The round base of a restaurant robot has a glossy black front. This panel is that surface, flush with the parts round it. 120 a year, with no money for a mould.

Datum: the base's vertical axis, and the floor. Outside radius 250 mm.

- Below: the skirt's recess, its edge at 75.7 mm, with 8 mm corners.
- Above: a cover whose rim is at 186.3 mm.
- Ends: pillars 66.5° each side of the nose at mid-height, leaning 4° back; 0.3 mm seams.
- Sensor housing: fills the front from 148.3 mm up to the panel's top, 40.4° each side. Its flange, at radius 247 mm, laps 6 mm below the opening.
- Two steel brackets at ±50°, 24 mm wide, faces at radius 246.7 mm, up to 129.5 mm high.
- No visible fixings. Wiped daily; knocked by shoes.

The gloss should come from the material, since paint would chip where shoes knock it. Black acrylic sheet has it already. The panel is laser-cut flat and draped hot over a drum, which needs no mould.

At 3 mm the sheet fills the space between the flange at 247 mm and the outside at 250 mm. The outline runs from 76 to 186 mm, with 8 mm corners to match the skirt's recess and ends that lean with the pillars.

The sensor housing reaches the panel's top, so its place is cut as an open notch, 38 mm deep and 40.5° to each side. A strip 72 mm high stays below it and keeps the panel in one piece.

There are no holes. The panel is bonded to the housing's flange and the two brackets, so nothing shows, and no screw head presses on acrylic, which cracks easily at a tight hole.

CAD program (CadQuery, mm):

```python
"""Front panel."""

import math
import cadquery as cq

DRUM_R = 250
PANEL_T, PANEL_Z, PANEL_TOP, PANEL_CORNER = 3, 76, 186, 8
FRONT_PANEL_ARC, PANEL_LEAN = 66.5, 4  # degrees each side; both ends lean back
BAND_Z = 148
BAND_ARC = 40.5
BAND_CORNER = 2
SIDES = (1, -1)  # left, right


def sin(degrees):
    return math.sin(math.radians(degrees))


def cos(degrees):
    return math.cos(math.radians(degrees))


def tan(degrees):
    return math.tan(math.radians(degrees))


def sector(r0, r1, z0, z1, arc):
    """Part of a ring, arc degrees to each side of +X."""
    return (
        cq.Workplane("XZ")
        .moveTo((r0 + r1) / 2, (z0 + z1) / 2)
        .rect(r1 - r0, z1 - z0)
        .revolve(2 * arc, (0, 0, 0), (0, 1, 0))
        .rotate((0, 0, 0), (0, 0, 1), -arc)
    )


def window(r0, r1, z0, z1, arc, corner, lean=0):
    """A window in a round wall, about +X, with round corners; its ends lean outward, going up, from the middle height."""
    solid = sector(r0, r1, z0, z1, arc + math.degrees((z1 - z0) * abs(tan(lean)) / r0) + 1)
    for side in SIDES:
        out = (-sin(arc) * cos(lean), side * cos(arc) * cos(lean), -sin(lean))
        end = cq.Plane(origin=(0, 0, (z0 + z1) / 2), xDir=(cos(arc), side * sin(arc), 0), normal=out)
        solid = solid.cut(cq.Workplane(end).rect(4 * DRUM_R, 4 * DRUM_R).extrude(2 * DRUM_R))
    return solid.edges("%LINE").filter(lambda e: abs(e.tangentAt(0).z) < 1e-3).fillet(corner)


panel = window(DRUM_R - PANEL_T, DRUM_R, PANEL_Z, PANEL_TOP, FRONT_PANEL_ARC, PANEL_CORNER, PANEL_LEAN)
panel = panel.cut(window(DRUM_R - 12, DRUM_R + 5, BAND_Z, PANEL_TOP + 10, BAND_ARC, BAND_CORNER))

result = panel
```
